Design a 4-inch propeller that lifts when it turns clockwise seen from above. It drops over a 5 mm shaft on to a flat motor face 10 mm across, and an M5 nut clamps it from the top; up to 8 mm of hub height is available. The next propeller's axis is 106 mm away, and its disc is as large. We need about 5 N of thrust at 26,000 rpm from 0.05 N m, and in fast flight it reaches 33,000 rpm. It will strike gates and grass often and should bend rather than shatter. Each craft takes two of this hand, so 2,000 a year plus spares.

Unfilled PA6 bends in a strike, and a mould gives the twisted blades their shape at once. Three blades reach a radius of 50.85 mm, which leaves 4.3 mm to the neighbouring disc.

The blade angle falls from 31 degrees at the root to 18 at the tip, and the chord is widest, 12 mm, at 19 mm radius. At 33,000 rpm a blade of about 0.44 g pulls with some 130 N. On about 10 mm² at the hub that is 13 MPa, low for nylon. Measured along the shaft, thickness drops from 2 mm inside the hub to 0.75 mm at the tip; square to the blade that is 1.7 and 0.7 mm. The edges are about 0.6 mm square to the blade so that the melt fills them, which costs some drag. Whether it reaches 5 N is to be tested.

The hub is 12.7 mm across and 6.4 mm high. Three curved pockets from below, placed between the blades, leave walls of 1.1 to 1.3 mm, so the thick centre does not sink as it cools. Bore, hub and pockets have draft. Between the blades the hub narrows toward the top, but under them only the lower mould half can form its wall, and a wall that widened toward the base would catch there by up to 0.05 mm. So under each blade the wall narrows toward the base by 0.6 degrees, and at the base it stands 0.13 mm behind the rest of the hub.

The part in build123d (millimetres):

```python
"""Propeller CW."""

import math
from build123d import *

PROP_HUB_D, PROP_HUB_H, PROP_BORE, HUB_DRAFT, BLADES = 12.7, 6.4, 5.1, 0.6, 3
POCKET_R, POCKET_W, POCKET_ARC, POCKET_DEPTH = 4.45, 1.3, 70, 4.4         # cored from below
UNDER_BLADE = [(3.6, 0), (3.25, 5), (-3.1, 1.75), (-3.3, 0)]              # hub wall formed by the lower mould half: (toward the leading edge, height)
STATIONS = [(4.5, 6, 31, 0, 3.3, 2), (8, 7.8, 27, 0.3, 3.6, 1.7), (13, 10.6, 23, 0.6, 3.8, 1.4), (19, 12, 21, 1, 3.9, 1.2), (26, 11.4, 20, 1.4, 3.8, 1),
            (33, 10, 19.5, 1.6, 3.5, 0.9), (40, 8.2, 19, 1.5, 3.2, 0.8), (46, 5.9, 18.5, 0.8, 3, 0.75), (50.8, 3, 18, -0.6, 2.8, 0.75)]
EDGE_T, EDGE_ROUND, CAMBER = 0.65, 0.3, 0.04
ON_FLOOR = (Align.CENTER, Align.CENTER, Align.MIN)


def kidney(radius, arc, width, middle=0):
    with BuildSketch() as slot:
        SlotArc(Edge.make_circle(radius, start_angle=-arc / 2, end_angle=arc / 2), width)
    return Rot(0, 0, middle) * slot.sketch


def mean_line(station, share, hand):
    """A point of the blade's mean line; share runs from 0 at the leading edge to 1 at the trailing edge."""
    radius, chord, angle, sweep, height, _ = station
    ahead, angle = (0.5 - share) * chord, math.radians(angle)
    return Vector(radius, hand * (sweep + ahead * math.cos(angle)), height + ahead * math.sin(angle) + 4 * CAMBER * chord * share * (1 - share))


def blade_section(station, hand):
    fullness = [(0, 0), (0.1, 0.65), (0.33, 1), (0.7, 0.85), (1, 0)]
    back, face = ([mean_line(station, share, hand) + Vector(0, 0, side * (EDGE_T + full * (station[5] - EDGE_T)) / 2) for share, full in fullness] for side in (1, -1))
    nose, tail = (mean_line(station, share, hand) + Vector(0, way * hand * EDGE_ROUND, 0) for share, way in ((0, 1), (1, -1)))
    return Face(Wire([Edge.make_spline(back), Edge.make_three_point_arc(back[-1], tail, face[-1]), Edge.make_spline(face[::-1]), Edge.make_three_point_arc(face[0], nose, back[0])]))


hand = -1

blade = Solid.make_loft([blade_section(station, hand).outer_wire() for station in STATIONS])
taper = PROP_HUB_H * math.tan(math.radians(HUB_DRAFT))
with BuildPart() as relief:                             # cut from the hub under a blade, so that its wall narrows toward the base
    with BuildSketch(Plane.YZ):
        with BuildLine():
            Polyline(*[(hand * y, z) for y, z in UNDER_BLADE], close=True)
        make_face()
    extrude(amount=PROP_HUB_D)
    Cone(PROP_HUB_D / 2 - 2 * taper, PROP_HUB_D / 2 - taper, PROP_HUB_H, align=ON_FLOOR, rotation=(0, 0, 60), mode=Mode.SUBTRACT)
with BuildPart() as prop:
    Cone(PROP_HUB_D / 2, PROP_HUB_D / 2 - taper, PROP_HUB_H, align=ON_FLOOR, rotation=(0, 0, 60))
    with PolarLocations(0, BLADES):
        add(relief.part, mode=Mode.SUBTRACT)
        add(blade)
    Cone(PROP_BORE / 2 + 0.06, PROP_BORE / 2, PROP_HUB_H, align=ON_FLOOR, mode=Mode.SUBTRACT)
    for k in range(BLADES):
        loft([kidney(POCKET_R, POCKET_ARC, POCKET_W, k * 120 + 60), Pos(0, 0, POCKET_DEPTH) * kidney(POCKET_R, POCKET_ARC, POCKET_W - 0.15, k * 120 + 60)], mode=Mode.SUBTRACT)

result = prop.part
```
